Each slot of a motor's stator needs a lining between bare steel and the enamelled wire wound into it.

- Slot: between two parallel-sided teeth, 6 mm wide and 30° apart. Measured along a tooth from the motor's axis, it runs from 23.5 to 33.8 mm. Corners R0.5.
- Mouth: 2.6 mm wide toward the bore. A winding needle 2.1 mm across passes through it and must not catch.
- Wedge: after winding, a roof of 0.25 mm PET is pushed in between the coils and the liner's lips. It shuts the mouth and laps each lip by 1.4 mm.
- Stack: 56 mm long, with a 2 mm plastic end plate at each end that has the same slot.
- Voltage: up to 325 V between wire and steel.
- Heat: up to 130 °C, later cast in epoxy.
- Space taken from the slot is lost to copper.
- 360,000 a year.

325 V hardly loads any film, so what decides the thickness is handling: the liner must hold its folded shape while a needle works past it. PET at 0.25 mm does that and takes little from the copper. It is cut on a steel-rule die and folded hot, which suits a part of constant section.

The section follows the slot's whole wall: along one lip, up the tooth, across the back, and down to the other lip. It ends exactly at the mouth's edges, so the slot's whole wall is covered and the full 2.6 mm stays open for the needle. The mouth's own sides stay bare steel, and the liner can't keep a loose turn off them: the wedge does that, so no stator may go without it. The outer folds take the slot's R0.5.

At 60 mm it runs through both end plates. The joint between steel and plastic, where the wire might otherwise find a bare edge, lies 2 mm inside the liner's end.

The model, in CadQuery:

```python
"""Slot liner."""

import math
import cadquery as cq

SLOTS = 12
SHEET = 0.5
LAYERS = 112
STACK = LAYERS * SHEET
TOOTH_W = 6
SLOT_MOUTH = 2.6
TIP_BACK, YOKE_BACK, SLOT_R = 23.5, 33.8, 0.5  # along a tooth's centre line
LINER_T = 0.25
CAP_T = 2


def polar(r, angle):
    return r * math.cos(math.radians(angle)), r * math.sin(math.radians(angle))


def turned(point, angle):
    """A corner (x, y, and a radius if it has one) turned about the axis."""
    c, s = polar(1, angle)
    return (point[0] * c - point[1] * s, point[0] * s + point[1] * c, *point[2:])


def prism(corners, height):
    """A prism on a closed outline through corners (x, y), or (x, y, radius) where it is rounded."""
    body = cq.Workplane("XY").polyline([c[:2] for c in corners]).close().extrude(height)
    for x, y, radius in (c for c in corners if len(c) == 3):
        body = body.edges(cq.selectors.NearestToPointSelector((x, y, height / 2))).fillet(radius)
    return body


def across_slot(side, middle):
    """Corners given in the frame of the tooth at +15 degrees, mirrored about the slot's centre line; middle is (along the tooth, radius) of a corner on that line."""
    half = 180 / SLOTS
    side = [turned(c, half) for c in side]
    return [(x, -y, *r) for x, y, *r in side] + [(middle[0] / math.cos(math.radians(half)), 0, middle[1])] + side[::-1]


def flank(along, gap):
    """How far from a tooth's centre line the edge of a gap lies that runs along the middle of the slot."""
    return along * math.tan(math.pi / SLOTS) - gap / 2 / math.cos(math.pi / SLOTS)


LIP_END = flank(TIP_BACK, SLOT_MOUTH)


def liner_corners(inset):
    """The slot's wall from one edge of its mouth round to the other, inset from the iron."""
    radius, wall = SLOT_R - inset, -TOOTH_W / 2 - inset
    return across_slot([(TIP_BACK + inset, -LIP_END), (TIP_BACK + inset, wall, radius), (YOKE_BACK - inset, wall, radius)], (YOKE_BACK - inset, radius))


def make_slot_liner():
    """Covers the iron up to the slot's mouth, and runs on through both end insulators."""
    return prism(liner_corners(0) + liner_corners(LINER_T)[::-1], STACK + 2 * CAP_T)


result = make_slot_liner()
```
